In a 1/4 in compression joint on a gas line, this ring makes the seal, both on the tube and in the port.

What it meets, from the port's mouth inward:
- Port seat: a cone of 20° a side, 7.9 mm wide at 0.4 mm depth and 6.5 mm at 2.3 mm.
- Tube: 6.35 mm nominal, copper or stainless, 6.48 mm at most. The ring slides on by hand.
- Back ferrule behind it: a nose with a 45° chamfer, from 7.7 down to 6.9 mm. It has to be steered inward onto the tube.
- Nut: the ring must pass its 9.9 mm thread core.

The nut drives the pair forward by 1.6 mm, once. The joint then holds 17 bar of helium or hydrogen, up to 100 °C. No sealant is allowed. Make 8,000 a year.

The ring has to yield onto the tube and into the seat, so it needs a metal that deforms but also turns to a fine finish. Brass C360 does both on copper tube; on stainless the seal has to be proved by test. It is turned nose outward from bar and parted off at the back, where nothing seals.

The bore is 6.5 mm, which slides over the largest tube. The outside tapers from 9.2 mm to 6.9 mm over 3.8 mm, or 16.8° a side. That is shallower than the 20° seat, so the nose touches first and is pushed inward onto the tube. The nose keeps a flat land 0.2 mm wide, since a knife edge would be damaged in handling.

At the back is a 1 mm cylindrical rim. A 45° mouth, 8 mm wide, matches the back ferrule's chamfer and turns its push inward. The ring is 4.8 mm long overall.

The part in OpenSCAD (millimetres):

```openscad
// Front ferrule.

$fn = 96;

TUBE_BORE = 6.5;
FERRULE_D = 9.2;
FERRULE_NOSE_D = 6.9;
FERRULE_RIM = 1;
FRONT_L = 4.8;
FRONT_MOUTH_D = 8;  // takes the back ferrule's nose

mouth_depth = (FRONT_MOUTH_D - TUBE_BORE) / 2;  // 90 degree countersink

module ferrule() {
    rotate_extrude()
        polygon([
            [FRONT_MOUTH_D / 2, 0],
            [FERRULE_D / 2, 0],
            [FERRULE_D / 2, FERRULE_RIM],
            [FERRULE_NOSE_D / 2, FRONT_L],
            [TUBE_BORE / 2, FRONT_L],
            [TUBE_BORE / 2, mouth_depth]
        ]);
}

ferrule();
```
